A delivery robot's two pillars stand on this plate, which closes its round base. Positions are in mm from the robot's centre, y rearward.

- Four M6 risers carry it: (±185,±52).
- Pillars, 24 x 60 in section: M6 from below at (±220,±21); leads rise inside them through 15 mm grommets at (±220,0).
- Load: trays with 300 N, and a 120 N push 803 above the plate.
- A basin lies on top: M4 at (±55,±93). Upward screws at (±56,±224) need a driver from below.
- M4 skirt studs: (±218,±80), (±40,±224).
- A sensor hangs on M3 screws at (±12,-222).
- A computer's fins end 14 below the plate, within x ±50, y 15 to 89; light leads rise beside it.
- Bumper springs, bore 7.6, start at (±166,-138) and point forward.
- Skirt inside radius 247; the front half moves 6 rearward.

Make 2,000 a year.

The push is the hard case: 120 N at 803 mm is 96 N m at the plate. I use 4 mm S235, laser cut and zinc plated, and keep the metal whole between risers and pillars, where that moment passes.

In the middle, where little load runs, a 250 x 150 mm window opens over most of the computer's fins and lets the light leads up. Its corners have a 25 mm radius.

The M4 threads for studs and basin are tapped in the plate. Holes of 9 mm let a driver reach the upward screws.

The rim has a 243 mm radius, cut back in front to a 247 mm arc centred 6 mm rearward, so the moving skirt meets it along an arc and not at a point.

Each spring sits on a 22 mm tongue. Its root, 6.8 mm wide, grips the end coils; the rest, at 6.2, only guides them.

The model, in CadQuery:

```python
"""Body plate."""

import math
import cadquery as cq

WALL = 3
BASE_R = 250
LUGS = [(-218, -80), (-40, -224), (40, -224), (218, -80)]
BUMPER_TRAVEL = 6
RETURN_X = 166
RETURN_Y = -138
RETURN_D = 9
TONGUE_L = 22
TONGUE_W = 6.2
TONGUE_GRIP = 6.8
APRON_SCREWS = (112, 448)
WELL_SCREWS = (110, 186)
PLATE_R = 243
BODY_T = 4
BODY_WINDOW = (250, 150)
RISER_X = 185
RISER_Y = 52
UPRIGHT_X = 208
UPRIGHT_T = 24
PORT_Y = 21
PORT_X = UPRIGHT_X + UPRIGHT_T / 2
PILLAR_HOLES, PILLAR_GROMMET_D = [(PORT_X, 0), (-PORT_X, 0)], 15
RANGE_Y = -222
RANGE_SCREWS = 24
CLEAR = {3: 3.4, 4: 4.5, 5: 5.5, 6: 6.6}


def grid(size, y=0):
    """The four corners of a pattern about (0, y)."""
    return [(i * size[0] / 2, y + j * size[1] / 2) for i in (-1, 1) for j in (-1, 1)]


def both_ends(points):
    """Points of the front, then the same turned to the rear."""
    return [*points, *((-x, -y) for x, y in points)]


def mirrored(points):
    """A half outline, followed by its mirror image."""
    return [*points, *((-x, y) for x, y in points[::-1] if x)]


def both_sides(points):
    """Points of the left, then their mirror images on the right."""
    return [*points, *((-x, y) for x, y in points)]


RISERS = grid((2 * RISER_X, 2 * RISER_Y))
PORTS = grid((2 * PORT_X, 2 * PORT_Y))
RETURN_SEATS = both_sides([(RETURN_X, RETURN_Y)])


def plate_rim():
    """Round, and cut back in front to the skirt's inside at the end of the bumper's stroke."""
    skirt = cq.Workplane("XY").center(0, BUMPER_TRAVEL).circle(BASE_R - WALL).extrude(BODY_T)
    rim = cq.Workplane("XY").circle(PLATE_R).extrude(BODY_T).intersect(skirt)
    # a notch and a tongue for each bumper spring
    notches = (
        cq.Workplane("XY")
        .pushPoints([(x, y - 30) for x, y in RETURN_SEATS])
        .rect(RETURN_D + 6, 60)
        .extrude(BODY_T)
    )
    rim = (
        rim.cut(notches)
        .edges("|Z")
        .filter(lambda e: math.hypot(e.Center().x, e.Center().y) > PLATE_R - 2 and e.Center().y < -165)
        .fillet(3)
    )
    tongue = (
        cq.Workplane("XY")
        .polyline(mirrored([(1.5, -TONGUE_L), (TONGUE_W / 2, 2 - TONGUE_L), (TONGUE_W / 2, -5), (TONGUE_GRIP / 2, -3), (TONGUE_GRIP / 2, 0)]))
        .close()
        .extrude(BODY_T)
    )
    for x, y in RETURN_SEATS:
        rim = rim.union(tongue.translate((x, y, 0)))
    return rim


def holes(points, d):
    """A cutter for like holes."""
    return cq.Workplane("XY").pushPoints(points).circle(d / 2).extrude(BODY_T)


window = cq.Workplane("XY").rect(*BODY_WINDOW).extrude(BODY_T).edges("|Z").fillet(25)

plate = (
    plate_rim()
    .cut(window)
    .cut(holes(grid(APRON_SCREWS), 9))  # a driver reaches the covers' lowest screws through these
    .cut(holes([*RISERS, *PORTS], CLEAR[6]))
    .cut(holes(PILLAR_HOLES, PILLAR_GROMMET_D))  # the head's leads run up inside the uprights
    .cut(holes([*both_ends(LUGS), *grid(WELL_SCREWS)], 4))  # tapped M4
    .cut(holes([(s * RANGE_SCREWS / 2, RANGE_Y) for s in (-1, 1)], CLEAR[3]))
)

result = plate
```
